This cover holds and seals a 1.4 kg battery against a tracked robot's side frame, inside the track loop. x runs outward from the frame's face; y forward and z up start at the rear axle.

The battery fills x 2.5–64.5, y 105–232, z −53 to 59. Its lead goes to a gland at y 252, z −22, 17 mm across and 16 high. On the frame lies 3 mm foam, y 101–273, z −59 to 64, with a solid tongue to y 335 at z 2.5–45.5. It should be squeezed by a third and pushes back with about 250 N. Five M4 standoffs, 7.1 across and 6 high, stand at (y, z) 95, −47; 95, 52; 279, −47; 279, 52; 341, 24.

Free room is x up to 82 and z −61 to 79, between wheels of 85.4 radius centred at y 14 and 507. It meets sun, mud, knocks and water jets; 100 a year.

A deep box with thin walls, ears and ribs suits moulding even at 100 a year; milled from solid, nearly all of it would be chips. ASA stands sunlight without paint. The mould parts at the rim, and every wall is drafted 0.6°.

Walls are 2.4 to 2.6 mm. Three raised bands round the box stiffen them, and inside corners are rounded by 1.2 or more. Small ribs at y 232 stop the battery, so the space ahead of it stays free for plug and gland. A smaller box runs forward over the foam's tongue.

The squeeze must not depend on the fitter. A foot 2 mm high under each ear meets the frame and stops the rim there, so 3 mm of foam always ends at 2. The ears are 4 mm thick, which brings them flush with the standoffs: the screws pull on metal, and a washer holds the plastic. Two ribs behind each ear lead the foam's 250 N into the box wall.

The model, in FreeCAD:

```python
"""Right battery case. x starts at its rim, 2 mm outward of the frame's face; y and z start at the rear axle."""

import math

import FreeCAD as App
import Part
from FreeCAD import Vector

DRAFT = 0.6
CASE_SCREWS, CASE_BANDS = [(y, z) for y in (95, 279) for z in (-47, 52)] + [(341, 24)], [(108, 124), (134, 210), (226, 262)]
CASE_GAP = 2
CASE_EAR = 4
EAR_WIDE = 18
EAR_SET = 1.5
CASE_FACE, CASE_FILLET = 65.2, 1.2  # inside corners are rounded with half the wall
STANDOFF_D = 7.1
ALONG_X = Vector(1, 0, 0)
SLOPE = math.tan(math.radians(DRAFT))


def outline(x, *corners):
    """A wire at x through square corners (y, z) or (y, z, radius)."""
    points = [Vector(x, c[0], c[1]) for c in corners]
    bends = []
    for k, (point, corner) in enumerate(zip(points, corners)):
        radius = corner[2] if len(corner) > 2 else 0
        back = (points[k - 1] - point).normalize()
        ahead = (points[(k + 1) % len(points)] - point).normalize()
        middle = point + (back + ahead) * (radius * (1 - math.sqrt(0.5)))
        bends.append((point + back * radius, middle, point + ahead * radius))
    edges = []
    for k, (first, middle, last) in enumerate(bends):
        edges.append(Part.LineSegment(bends[k - 1][2], first).toShape())
        if first.distanceToPoint(last) > 1e-6:
            edges.append(Part.Arc(first, middle, last).toShape())
    return Part.Wire(edges)


def rectangle(x, y0, y1, z0, z1, radius=0, inset=0):
    y0, y1, z0, z1, radius = y0 + inset, y1 - inset, z0 + inset, z1 - inset, max(radius - inset, 0)
    return outline(x, (y0, z0, radius), (y1, z0, radius), (y1, z1, radius), (y0, z1, radius))


def slot(x, y0, y1, z, radius):
    a, b = Vector(x, y0, z - radius), Vector(x, y1, z - radius)
    c, d = Vector(x, y1, z + radius), Vector(x, y0, z + radius)
    return Part.Wire([
        Part.LineSegment(a, b).toShape(),
        Part.Arc(b, Vector(x, y1 + radius, z), c).toShape(),
        Part.LineSegment(c, d).toShape(),
        Part.Arc(d, Vector(x, y0 - radius, z), a).toShape(),
    ])


def bay_end(x):
    """The narrow end of the case, with a radius in the corners where it meets the bay's wall."""
    d = x * SLOPE
    return outline(
        x,
        (266 - d, 0),
        (272 - d, 0),
        (272 - d, 4 + d, CASE_FILLET + d),
        (334 - d, 4 + d, 6 - d),
        (334 - d, 44 - d, 6 - d),
        (272 - d, 44 - d, CASE_FILLET + d),
        (272 - d, 48),
        (266 - d, 48),
    )


def drafted(y0, y1, z0, z1, radius, high):
    return Part.makeLoft([rectangle(0, y0, y1, z0, z1, radius), rectangle(high, y0, y1, z0, z1, radius, high * SLOPE)], True, True)


def case_pocket(y0, y1, z0, z1, radius, deep):
    core = drafted(y0, y1, z0, z1, radius, deep)
    return core.makeFillet(CASE_FILLET, [e for e in core.Edges if abs(e.CenterOfMass.x - deep) < 0.01])


part = drafted(102, 272, -56.4, 62.4, 4, CASE_FACE)
part = part.fuse(Part.makeLoft([bay_end(0), bay_end(64)], True, True)).removeSplitter()
for y0, y1 in CASE_BANDS:
    part = part.fuse(drafted(y0, y1, -57.6, 63.6, 2, 70)).removeSplitter()
# the long edges where the two wider bands rise from the bay's face
roots = [e for e in part.Edges if abs(e.CenterOfMass.x - CASE_FACE) < 0.1 and e.Length > 100 and CASE_BANDS[1][0] < e.CenterOfMass.y < CASE_BANDS[-1][1]]
part = part.makeFillet(CASE_FILLET, roots)

added = []
for z in range(-40, 33, 18):
    added.append(drafted(140, 204, z, z + 2.4, 1, 71.2))
for z in 12, 33:
    added.append(drafted(280, 329, z, z + 3.6, 1, 69))
for y, z in CASE_SCREWS:
    inward = 1 if y < CASE_BANDS[0][0] else -1
    y0, y1 = sorted((y + EAR_SET * inward, y + 8 * inward))
    added.append(Part.makeLoft([slot(0, y0, y1, z, EAR_WIDE / 2), slot(CASE_EAR, y0, y1, z, EAR_WIDE / 2 - CASE_EAR * SLOPE)], True, True))
    added.append(Part.makeCone(10.8 / 2, 11 / 2, CASE_GAP, Vector(-CASE_GAP, y, z), ALONG_X))
    for rib in z - EAR_WIDE / 2 + 1.4, z + EAR_WIDE / 2 - 1.4:
        added.append(Part.makeLoft([rectangle(x, *sorted((y + start * inward, y + 13 * inward)), rib - half, rib + half) for x, start, half in ((CASE_EAR - 1, 0, 1), (26, 10, 0.7))], True))
part = part.multiFuse(added).removeSplitter()

part = part.cut(case_pocket(104.4, 269.6, -54, 60, 2.2, 62.6))  # BB-2590 bay, 127 x 112 x 62
part = part.cut(case_pocket(260, 331.5, 6.5, 41.5, 3.5, 61.5))
for y0, y1 in CASE_BANDS:
    part = part.cut(case_pocket(y0 + 2.5, y1 - 2.5, -55.1, 61.1, 2.2, 67.4))
for z in -56, 51:
    stop = Part.makeLoft([rectangle(68, 232.4, 234.2, z, z + 11), rectangle(68 - 30, 232.4, 234.2, z, z + 11, 0, 30 * SLOPE)], True, True)
    part = part.fuse(stop).removeSplitter()  # stops for the battery
for y, z in CASE_SCREWS:
    part = part.cut(Part.makeCylinder((STANDOFF_D + 0.5) / 2, CASE_GAP + CASE_EAR, Vector(-CASE_GAP, y, z), ALONG_X))

result = part.removeSplitter()
Part.show(result)
```
